On a steering turntable, a small gear walks round a fixed toothed ring, and this hood keeps fingers, cables and grit off it; 400 a year. From the gear's axis and the turntable's top: the gear is 55 mm across its tips and reaches, with its end screw, 39.3 mm high; the ring's axis lies 193.75 mm away and its tips at a radius of 171.25. M4 threads sit 12 mm toward the ring and ±38 across, on a lug 90 mm wide. Round the gear's axis, the 60 mm pilot of its gearbox stands 3 mm above the turntable's top. The hood must equally cover a 42.5 mm gear whose axis is 6.25 mm nearer the ring. A fixed plate passes 45 mm above the turntable, with inductive sensors of 4 mm range flush in its underside.

The hood passes 3 mm under inductive sensors, so steel would trip them. Aluminium, which such sensors commonly see only from under 2 mm, should not, but acetal can't at any gap, and it mills cleanly from plate; a mould would not pay at this number.

The height is squeezed: the gear's screw ends at 39.3 and the fixed plate starts at 45. I make the room 40 high and the roof 2, so 3 mm stay free above. The room is 62 wide, which clears the larger gear by 3.5 and its gearbox's pilot by 1 all round, and runs on toward the ring, where it is open. The hood ends there on a radius of 174.5, about 3 off the ring's teeth.

Outside it follows the 90 mm lug, which leaves side walls of 14. They carry the two M4 screws, with 3 mm of wall on either side of their 8 mm counterbores. Those are 10 deep, so the steel heads also stay well below the sensors.

The model, in OpenSCAD:

```openscad
// Gear guard. About the pinion's axis, open toward the ring; the same shape covers the encoder's gear.

$fn = 96;
eps = 0.01;

STEER_M = 2.5;
SLEW_TEETH = 135;
PINION_TEETH = 20;
SENSE_TEETH = 15;
LUG_W = 90;
PINION_R = STEER_M * (SLEW_TEETH + PINION_TEETH) / 2;
SENSE_R = STEER_M * (SLEW_TEETH + SENSE_TEETH) / 2;
// a hood over each small gear, close to the ring's teeth
GUARD_R = 174.5;
GUARD_H = 42;
GUARD_ROOM = 62;
GUARD_ROOF = 2;
GUARD_BOLTS = [[-12, -38], [-12, 38]];
GUARD_SINK = 10;
CLEAR = 4.5;
COUNTERBORE = 8;  // diameter

module rounds(spots, d, z0, z1) {
    for (spot = spots)
        translate([spot.x, spot.y, z0])
            cylinder(d = d, h = z1 - z0);
}

module slot(x0, x1, width) {
    hull()
        for (x = [x0, x1])
            translate([x, 0])
                circle(d = width);
}

module guard_outline() {
    difference() {
        slot(-PINION_R, SENSE_R - PINION_R, LUG_W);
        translate([-PINION_R, 0])
            circle(GUARD_R, $fn = 360);
    }
}

module guard_room() {
    slot(-GUARD_ROOM / 2, 0, GUARD_ROOM);
}

difference() {
    linear_extrude(GUARD_H)
        guard_outline();
    translate([0, 0, -eps])
        linear_extrude(GUARD_H - GUARD_ROOF + eps)
            guard_room();
    rounds(GUARD_BOLTS, CLEAR, -eps, GUARD_H + eps);
    rounds(GUARD_BOLTS, COUNTERBORE, GUARD_H - GUARD_SINK, GUARD_H + eps);
}
```
